Each motor has two of these, so we need 100,000 a year. The part takes current from a circuit board, through a plastic carrier, to the leaf spring that presses a brush on the commutator. It passes 3 A at stall.

Measured in mm from the carrier's floor, on the blade's centre line:
- Below the floor, a slot 2.9 x 0.6 runs through 3.4 of plastic. The part must lock there both ways, as it is pushed during soldering and pulled when the board is handled.
- The board lies 5.0 to 6.2 below, with a slot 3.3 x 0.8, and is soldered on its far side.
- Above the floor, the leaf lies flat against the part: phosphor bronze, 3 wide and 0.15 thick, centred 2.4 up, with two 1.15 holes spaced 2.2 apart across the blade. The joint should need no separate fasteners.
- A plastic rib backs the part there.

Flat, conducting, solderable and needed in six figures: it is stamped from 0.5 mm brass strip and tinned.

The blade is 2.8 mm wide and reaches 9.3 mm below the floor, so 3.1 mm stands beyond the board for the solder. Above, it widens to a foot 5.4 mm wide and 4 mm high. The foot's shoulders stop on the floor and give the leaf a full seat.

Once the blade is through, two lugs are staked out 0.4 mm from its edges, directly under the plastic, and lock it the other way. Their metal leaves nicks in the blade. The narrowest section is then 2.0 x 0.5 = 1.0 mm2, which carries 3 A/mm2 at stall.

Two pegs, 1.1 mm across, are half-sheared from the foot itself and stand 0.3 mm high. Half of that passes through the leaf, and the rest is riveted over it, so the joint needs no loose rivets.

CAD program (CadQuery, mm):

```python
"""Terminal."""

import cadquery as cq

COVER_L = 22
CAN_SHOWN = 30.7
END_PLATE_T, END_PLATE_SUNK = 1, 1.5
CARRIER_FLOOR = 1.2
POST_H = 2.2
TAB_W = 2.8
TAB_T = 0.5
TAB_PROUD = 5.6
TAB_FOOT_W = 5.4
TAB_FOOT_L = 4
TAB_LUG, TAB_LUG_L = 0.4, 0.5  # staked out under the carrier's post
LEAF_T = 0.15
LEAF_W = 3
RIVET_D, RIVET_H, RIVET_HEAD_D, RIVET_PITCH = 1.1, 0.3, 1.5, 2.2  # two pegs, half-sheared from the terminal, are riveted over the leaf
Z_RIM = -COVER_L - CAN_SHOWN
Z_END_PLATE = Z_RIM + END_PLATE_SUNK
Z_CARRIER = Z_END_PLATE + END_PLATE_T
Z_BRUSH = Z_CARRIER + CARRIER_FLOOR + TAB_FOOT_L - LEAF_W / 2 - 0.1
RIVET_AT = [(side * RIVET_PITCH / 2, Z_BRUSH - Z_CARRIER - CARRIER_FLOOR) for side in (-1, 1)]  # on the terminal


def outline(points):
    """A polygon through (u, v) or (u, v, corner radius)."""
    corners = [point[:2] for point in points]
    sketch = cq.Sketch().polygon(corners + corners[:1])
    for u, v, *radius in points:
        if radius:
            sketch.reset().vertices(cq.selectors.NearestToPointSelector((u, v, 0))).fillet(radius[0])
    return sketch.reset()


TAB_L = Z_CARRIER + CARRIER_FLOOR - Z_RIM + TAB_PROUD
TERMINAL_SIDE = [(TAB_W / 2, -TAB_L, 0.6), (TAB_W / 2, 0), (TAB_FOOT_W / 2, 0, 0.25), (TAB_FOOT_W / 2, TAB_FOOT_L, 0.5)]
TERMINAL_OUTLINE = TERMINAL_SIDE + [(-x, *rest) for x, *rest in TERMINAL_SIDE[::-1]]
staked = True

post_end = -CARRIER_FLOOR - POST_H
rivets = cq.Workplane("XY").pushPoints(RIVET_AT).circle(RIVET_D / 2)
terminal = (
    cq.Workplane("XY")
    .placeSketch(outline(TERMINAL_OUTLINE))
    .extrude(TAB_T)
    .union(rivets.extrude(TAB_T + (LEAF_T if staked else RIVET_H)))
    .cut(cq.Workplane("XY").pushPoints(RIVET_AT).circle(RIVET_D / 2).extrude(RIVET_H))
)
if staked:
    heads = (
        cq.Workplane("XY", origin=(0, 0, TAB_T + LEAF_T))
        .pushPoints(RIVET_AT)
        .circle(RIVET_HEAD_D / 2)
        .extrude((RIVET_H - LEAF_T) * (RIVET_D / RIVET_HEAD_D) ** 2)
    )
    lugs = (
        cq.Workplane("XY")
        .pushPoints([(side * TAB_W / 2, post_end - TAB_LUG_L / 2) for side in (-1, 1)])
        .rect(2 * TAB_LUG, TAB_LUG_L)
        .extrude(TAB_T)
    )
    # each lug, and the nick that its metal comes from
    terminal = terminal.union(heads).union(lugs).cut(lugs.translate((0, -TAB_LUG_L, 0)))

result = terminal
```
